We need a ring that joins a toy's clear dome to its base and hides the joint. Zero height is the joint plane; sizes are in mm.

The dome's wall has an outside radius of 67.5 at zero and leans slightly inward going up. Its flange reaches radius 72 and is 2 thick, from 0 to 2. The dome stands at zero on a ledge of the base, from radius 66 to 67.5. Four round notches of 6.7 diameter pass through the flange on radius 71.5, equally spaced. Below each notch the base offers a flat face at -3 with a hole for a 2.9 x 9.5 thread-forming screw, driven from below; 7.5 of it stands above that face. The base's outside radius is 78 at the joint, and a lip of outside radius 76.6 and inside radius 75.4 rises from it to +2.

A child may pull the dome with 90 N, and babies will mouth the ring. The toy may be at most 175 across. Quantity: 100,000 a year.

The ring has to press the dome's flange down and give the screws something to bite. It is an ABS injection moulding, a hollow channel open downward, so it draws straight and keeps its walls near 2 mm.

The outer wall stands at radius 79 and slips over the base's lip with 0.4 mm of play. The inner skirt, 1.2 mm thick at radius 68, stops at +2 and bears on the flange. Four bosses of 6.2 mm hang down through the flange's notches to -3, so they also stop the dome from turning. Their pilots are 2.4 mm at the mouth and 9.5 mm deep, which leaves 2 mm beyond the screw's point. Under a 90 N pull each screw carries 22.5 N.

The ring is 9 mm high, and its outer top edge is rounded at 8.5 mm for a mouth or hand. Its lower outer edge stands 1 mm proud of the base all round, and left square it would be a sharp rim in a baby's mouth. That edge is therefore rounded at 0.5 mm, with the mould parting at the top of the round.

CAD program (FreeCAD, mm):

```python
"""Rim ring."""

from math import cos, radians, sin, tan

import FreeCAD as App
import Part
from FreeCAD import Vector

WALL = 2
THIN = 1.8
RIB = 1.2
DRAFT, LEAST_DRAFT = 1, 0.6
GAP = 0.1
SEAM_Z = 24
RING_R, RING_BORE_R, RING_H, RING_ROUND = 79, 68, 9, 8.5
SCREW_L = 9.5
PILOT_D = 2.3
BOSS_D = 6.2
RIM_SCREWS, RIM_SCREW_R, RIM_SCREW_AT, RIM_BOSS_Z = 4, 71.5, 35, 21  # base to rim ring, sunk in the bowl's underside


def lean(height, angle=DRAFT):
    return abs(height) * tan(radians(angle))


def section(*corners):
    """A polygon; a third number rounds that corner."""
    points = [Vector(corner[0], 0, corner[1]) for corner in corners]
    stops = []
    for i, corner in enumerate(corners):
        point = points[i]
        if len(corner) == 2:
            stops.append((point,))
            continue
        radius = corner[2]
        back = (points[i - 1] - point).normalize()
        ahead = (points[(i + 1) % len(points)] - point).normalize()
        inward = (back + ahead).normalize()
        half = back.getAngle(ahead) / 2
        setback = radius / tan(half)
        middle = point + inward * (radius / sin(half) - radius)
        stops.append((point + back * setback, middle, point + ahead * setback))
    edges = []
    for i, stop in enumerate(stops):
        edges.append(Part.LineSegment(stops[i - 1][-1], stop[0]).toShape())
        if len(stop) == 3:
            edges.append(Part.Arc(*stop).toShape())
    return Part.Face(Part.Wire(edges))


def revolved(*corners):
    """Revolves a half section of (radius, height) corners about z."""
    return section(*corners).revolve(Vector(0, 0, 0), Vector(0, 0, 1), 360)


def bosses(body, count, radius, root, tip, depth, start=0):
    """A circle of hanging screw bosses, with their pilot holes."""
    posts, pilots = [], []
    for i in range(count):
        angle = radians(start + i * 360 / count)
        place = Vector(radius * cos(angle), radius * sin(angle), tip)
        posts.append(Part.makeCone(BOSS_D / 2 - lean(root - tip, LEAST_DRAFT), BOSS_D / 2, root - tip, place))
        pilots.append(Part.makeCone((PILOT_D + GAP) / 2, (PILOT_D + GAP) / 2 - lean(depth, LEAST_DRAFT), depth, place))
    return body.multiFuse(posts).cut(pilots).removeSplitter()


draft = lean(RING_H)
ring = revolved(  # the lower outer edge stands proud of the base, so it is rounded too
    (RING_R, 0, 0.5), (RING_R - draft, RING_H, RING_ROUND), (RING_BORE_R + draft, RING_H, 1.5), (RING_BORE_R, WALL),
    (RING_BORE_R + RIB, WALL), (RING_BORE_R + RIB + draft, RING_H - WALL, 0.8),
    (RING_R - WALL - draft, RING_H - WALL, RING_ROUND - WALL), (RING_R - WALL, 0),
)
ring = bosses(ring, RIM_SCREWS, RIM_SCREW_R, RING_H - THIN, RIM_BOSS_Z - SEAM_Z, SCREW_L, RIM_SCREW_AT)

result = ring
Part.show(result)
```
